- Where: on the elbow of a robot arm, in the gap through which two cable bundles pass to the rear.
- What it does: supports both bundles from below and anchors them, so that the elbow's motion doesn't pull on the plugs behind.
- Datum: midpoint between two M6 threads, 20 mm apart in a level row, in an upright machined face 39 mm wide.
- Bundles: both run level along that face, with their undersides 17 mm above the datum. One is 14 mm thick with its centre 23 mm out from the face; the other is 16 mm thick, 39 mm out.
- Loads: cable weight in motion, and up to 100 N of pull while ties are tightened.
- Surroundings: oil mist.
- Quantity: 300 a year.

The screws are in an upright face and the cables need a level one, so the piece is an angle with one bend. It is laser-cut from 3 mm S355 and is 36 mm wide.

The shelf's upper side lies 17 mm above the screws and reaches 59 mm out, past the outer bundle. The foot hangs below it, so nothing stands in the cables' way.

Three slots of 12 × 5 mm lie 15, 31 and 47 mm from the face. The bundles rest between them, and the middle slot serves both ties.

The inner slot is the weak place, since it leaves 24 mm of width. A 100 N pull on the outer bundle acts 26.5 mm from the slot's near edge and gives 74 MPa.

The two 6.6 mm screw holes begin under 8 mm from the end of the bend. They are drilled after bending, so they stay round and in place.

The model, in FreeCAD:

```python
"""Cable tray, drawn with its foot lying flat: +X is up on the robot and +Z leads out from the machined face, so the upright here is the shelf. The brief's datum is at (-17, 0, 0)."""

import math
import FreeCAD as App
import Part
from FreeCAD import Vector

X = Vector(1, 0, 0)
Y = Vector(0, 1, 0)
Z = Vector(0, 0, 1)


def tie_slots(heights, depth):
    """Slots along Y for cable ties, one on each side of a bundle."""
    slots = []
    for z in heights:
        slot = Part.makeBox(depth, 12, 5, Vector(-depth, -6, z - 2.5))
        corners = [e for e in slot.Edges if abs(e.BoundBox.XLength - depth) < 1e-3]
        slots.append(slot.makeFillet(1, corners))
    return slots


LUG_IN = 26
TAIL_IN = LUG_IN
TRAY_AT, TRAY_BOLTS = (-108, TAIL_IN - 0.5, -8), [(-118, -25), (-98, -25)]

t, half = 3, 36 / 2
foot_end, upright_end = -26, 59


def side(x, z):
    return Vector(x, -half, z)


def bend(radius):
    """Quarter arc about the bend's axis, from the foot to the upright."""
    leg = radius * math.sqrt(0.5)
    return Part.Arc(side(-2 * t, 2 * t - radius),
                    side(-2 * t + leg, 2 * t - leg),
                    side(-2 * t + radius, 2 * t)).toShape()


# The foot lies on z = 0 toward -X, the upright rises at x = 0
outline = Part.Wire([
    Part.LineSegment(side(foot_end, 0), side(-2 * t, 0)).toShape(),
    bend(2 * t),
    Part.LineSegment(side(0, 2 * t), side(0, upright_end)).toShape(),
    Part.LineSegment(side(0, upright_end), side(-t, upright_end)).toShape(),
    Part.LineSegment(side(-t, upright_end), side(-t, 2 * t)).toShape(),
    bend(t).reversed(),
    Part.LineSegment(side(-2 * t, t), side(foot_end, t)).toShape(),
    Part.LineSegment(side(foot_end, t), side(foot_end, 0)).toShape(),
])
bracket = Part.Face(outline).extrude(Y * (2 * half))

# Rounded corners of the foot and the upright
foot_corners = [e for e in bracket.Edges
                if abs(e.CenterOfMass.x - foot_end) < 1e-3 and abs(e.BoundBox.ZLength - t) < 1e-3]
bracket = bracket.makeFillet(4, foot_corners)
upright_corners = [e for e in bracket.Edges
                   if abs(e.CenterOfMass.z - upright_end) < 1e-3 and abs(e.BoundBox.XLength - t) < 1e-3]
bracket = bracket.makeFillet(6, upright_corners)

foot_holes = [Part.makeCylinder(6.6 / 2, t, Vector(z - TRAY_AT[2], x - TRAY_AT[0], 0), Z)
              for x, z in TRAY_BOLTS]
windows = tie_slots((15, 31, 47), t)
for tool in foot_holes + windows:
    bracket = bracket.cut(tool)

result = bracket.removeSplitter()
Part.show(result)
```
